A sliding tower stands on three rail blocks, and the rear one is smaller than the others: its top lies 8 mm below the tower's foot plate. This part fills that gap and passes on the load, under 200 N and mostly pressing. From the block's centre, the block has four M3 threads, 3 mm deep, at 15 mm across the rail and 10 mm along it, and the foot plate has matching clearance holes with screw heads sunk in its top. Drive belts run past on both sides, so it must stay within 30 mm along the rail. The instrument is used on a dry lab bench; 300 a year.

Only the height matters here: 8 mm, with both faces parallel, or the third block would twist the tower on its rails. A milled block of 6061-T6 gives that directly.

It measures 22 mm across the rail and 20 mm along it. That surrounds the 15 x 10 mm hole pattern with metal and keeps 5 mm inside the belt limit at each end.

Four plain 3.4 mm holes let long M3 screws pass from the foot plate through the pad into the block. The pad needs no threads of its own, and one set of screws clamps all three pieces. Pressure is no concern: 200 N on about 400 mm² is 0.5 MPa.

The model, in OpenSCAD:

```openscad
// Block pad. x runs across the rail, y along it, and z = 0 is the block's top.
// x = 0 is the rail's centre line and y = 0 the tower's middle, so the block's centre lies at y = -4.

$fn = 96;

block_holes = [15, 10];  // MGN9 block: hole spacing across, along
rear_block_y = -4;
clear_3 = 3.4;
pad = [22, 20, 8];
eps = 0.01;

module rear_block_bolts() {
    for (s = [-1, 1], t = [-1, 1])
        translate([s * block_holes[0] / 2, rear_block_y + t * block_holes[1] / 2, 0])
            children();
}

difference() {
    translate([-pad[0] / 2, rear_block_y - pad[1] / 2, 0])
        cube(pad);
    rear_block_bolts()
        translate([0, 0, -eps])
            cylinder(d = clear_3, h = pad[2] + 2 * eps);
}
```
